First segment of a robot's finger, between knuckle and fingertip joint. Distances are below the knuckle's axis.

- Knuckle servo: fixed to the palm, case 18 mm wide and 14 mm thick. It turns a 5 mm hexagon pin with up to 1.6 N m.
- Two steel plates on that pin, 2 mm thick and 10 mm wide, one each side of the servo, reach down to 18 mm and pass the torque on. They go in from above.
- Travel: 0 to 80° toward the palm side. The palm's end face is 14 mm above the axis.
- Fingers stand 27 mm apart.
- Fingertip servo: case 14 × 12 mm, from 11 mm downward, with an M2 thread at 16 mm on the palm side. Its lead comes from the knuckle.
- The next segment starts at 26 mm.
- 120 a year.

Slots, sockets and a lead's passage cross inside a piece 25 × 22 × 34 mm. Printing it from PA12 powder makes them all at once, without tooling.

The pin's torque decides the inside. Over the nylon's two 3.2 mm side walls alone, the hexagon would press with about 60 MPa, more than PA12's 48. So the steel plates take it, and slide into 2.2 mm slots down to 18 mm, where their long tails press on the nylon far more gently.

The palm-side top corner is rounded with 10.9 mm about the axis. Left square it would swing 15.6 mm out and hit the palm at 14. A slot 18.6 mm wide, open on the palm side, lets the knuckle servo's case pass as the finger closes. The lower socket holds 12 mm of the next servo, with one M2 screw.

The model, in OpenSCAD:

```openscad
// Finger segment.

$fn = 96;
eps = 0.01;

PRINT_PLAY = 0.2;
SCREW = 2;
CLEARANCE = 2.4;
SUNK_HEAD = 2.24;  // ISO 10642: head diameter over thread diameter
FINGER = [25, 22, 34];
KNUCKLE_GAP = 3;

// A servo's axis is x, and its case reaches along z.
KNUCKLE_SERVO = [18, 14];  // width, thickness
KNUCKLE_HEXAGON = 5;  // across flats
FINGER_SERVO = [14, 12, 26];  // width, thickness, reach
KNUCKLE_PLATE = [2, 10, 18];  // thickness, width, and reach from the axis: two of them take the hexagon's torque into a first segment
FINGER_SERVO_SCREW = 21;
LEAD_HOLE = 4;

half_x = FINGER.x / 2;
half_y = FINGER.y / 2;
low = half_y - FINGER.z;
room = KNUCKLE_SERVO.y / 2 + 0.4;
first_axis = KNUCKLE_GAP + half_y;  // how far a digit's first axis lies from the face that carries it
PLATE_X = KNUCKLE_SERVO.x / 2 + 0.3 + KNUCKLE_PLATE.x / 2;

// Extrudes a sketch of (y, z) along x, centred.
module pad_x(length) {
    rotate([90, 0, 90])
        linear_extrude(length, center = true)
            children();
}

// A box between two corners.
module block(from, to) {
    translate(from)
        cube(to - from);
}

module side_profile() {
    r = 1.5;
    knuckle_r = half_y - 0.1;
    hull() {
        translate([half_y - r, half_y - r]) circle(r);
        translate([knuckle_r - half_y, half_y - knuckle_r]) circle(knuckle_r);
        for (y = [r - half_y, half_y - r])
            translate([y, low + r]) circle(r);
    }
}

module front_profile() {
    chamfer = 1;
    translate([0, (half_y + low) / 2])
        hull() {
            square([FINGER.x, FINGER.z - 2 * chamfer], center = true);
            square([FINGER.x - 2 * chamfer, FINGER.z], center = true);
        }
}

// A finger's segment about its own axis; it bends toward -y, where its servo's case swings in a slot.
module segment() {
    slot_x = KNUCKLE_SERVO.x / 2 + 0.3;
    difference() {
        intersection() {
            pad_x(FINGER.x) side_profile();
            rotate([90, 0, 0])
                linear_extrude(FINGER.y + 2 * eps, center = true)
                    front_profile();
        }
        block([-slot_x, -half_y - eps, -room], [slot_x, room, half_y + eps]);
        pad_x(FINGER.x + 2 * eps)
            circle(d = (KNUCKLE_HEXAGON + PRINT_PLAY) / cos(30), $fn = 6);
    }
}

// A clearance hole up along z, countersunk for ISO 10642.
module sunk(depth) {
    rim = SUNK_HEAD * SCREW / 2;
    r = CLEARANCE / 2;
    translate([0, 0, -eps]) {
        cylinder(r1 = rim + eps, r2 = r, h = rim - r + eps);
        cylinder(r = r, h = depth + eps);
    }
}

// The pocket for the case of a digit's servo, with a hole for its lead, and one for its screw from the wall at -y.
module servo_socket() {
    pocket_x = (FINGER_SERVO.x + PRINT_PLAY) / 2;
    pocket_y = FINGER_SERVO.y / 2;
    axis = low - first_axis;
    block([-pocket_x, -pocket_y, low - eps],
          [pocket_x, pocket_y + PRINT_PLAY, axis + FINGER_SERVO.z]);
    translate([0, 0, low - eps])
        cylinder(d = LEAD_HOLE, h = axis + FINGER_SERVO.z + 6 - low + eps);
    translate([0, -half_y, axis + FINGER_SERVO_SCREW])
        rotate([-90, 0, 0])
            sunk(half_y);
}

module first_segment() {
    plate_x = (KNUCKLE_PLATE.x + PRINT_PLAY) / 2;
    plate_y = (KNUCKLE_PLATE.y + PRINT_PLAY) / 2;
    difference() {
        segment();
        for (x = [-PLATE_X, PLATE_X])  // the plates slide in from above
            block([x - plate_x, -plate_y, -KNUCKLE_PLATE.z],
                  [x + plate_x, plate_y, half_y + eps]);
        pad_x(2.4)  // for the lead to the next servo
            hull() {
                circle(KNUCKLE_SERVO.y / 2 + 2.2);
                translate([0, -9.5]) circle(3);
            }
        servo_socket();
    }
}

first_segment();
```
